On each axle of a toy car a small part must keep the belt pulley against the right wheel and act as the axle's thrust stop.

Zero is the outer face of the right axle support, a 2.5 mm wooden plate with a 2.2 mm hole. The pulley's hub, 5.5 mm across, ends 2.35 mm outward from there when the axle is centred. The axle must keep 0.35 mm of float towards the support. The rod is 2 mm across, and the deck's underside passes 3.5 mm above its centre.

The part turns with the rod at about 1,700 rpm and rubs dry on the wood. An inward push on the wheel puts 40 N through it. Pupils press it on by hand, either way round. Our bores scatter by up to 0.07 mm. Two go into each car, which makes 100,000 a year.

The gap less the float leaves a length of 2 mm. The outside is 5.5 mm across, like the pulley's hub, which keeps 0.75 mm below the deck.

The end face rubs on bare wood, so I mould the ring in HDPE, which slides well without grease. After the lead-in at the bore, about 18 mm² of face remains, so 40 N presses with 2.2 MPa.

The ring only has to stay where it is pushed; the thrust goes on through pulley and wheel. Four crush ribs, 0.25 mm wide, stand in a 2.1 mm bore on a 1.92 mm circle. They are tight on the rod over the whole scatter, yet yield under a hand.

Both ends have the same lead-in, so it cannot be fitted the wrong way round. The mould parts at half the length and is gated on the rim, which leaves both thrust faces clean.

The part in FreeCAD (millimetres):

```python
"""Retaining ring. z runs outward along the axle from the ring's inner face, which lies 0.35 mm outward from the support when the axle is centred."""

import FreeCAD as App
import Part
from FreeCAD import Vector

BORE_D, PRESS_D, CRUSH_RIBS, CRUSH_RIB_W = 2.1, 1.92, 4, 0.25
HUB_D, LEAD_IN = 5.5, 0.3
RING_L = 2


def press_bore(length):
    """A bore with lead-ins, whose crush ribs grip a 2 mm shaft all along."""
    clear, crest, end = BORE_D / 2, PRESS_D / 2, length - LEAD_IN
    axis = Vector(0, 0, 1)
    profile = Part.makePolygon([
        Vector(0, 0, 0),
        Vector(clear + LEAD_IN, 0, 0),
        Vector(crest, 0, LEAD_IN),
        Vector(crest, 0, end),
        Vector(clear + LEAD_IN, 0, length),
        Vector(0, 0, length),
        Vector(0, 0, 0),
    ])
    core = Part.Face(profile).revolve(Vector(0, 0, 0), axis, 360)
    # The seam lies midway between two ribs
    core = core.rotated(Vector(0, 0, 0), axis, 180 / CRUSH_RIBS)

    rib = Part.makeBox(LEAD_IN, CRUSH_RIB_W, length, Vector(clear - LEAD_IN / 2, -CRUSH_RIB_W / 2, 0))
    ribs = [rib.rotated(Vector(0, 0, 0), axis, i * 360 / CRUSH_RIBS) for i in range(CRUSH_RIBS)]
    grooves = Part.makeCylinder(clear, length).cut(ribs)
    return core.fuse(grooves).removeSplitter()


ring = Part.makeCylinder(HUB_D / 2, RING_L)
ring = ring.cut(press_bore(RING_L)).removeSplitter()

result = ring
Part.show(result)
```
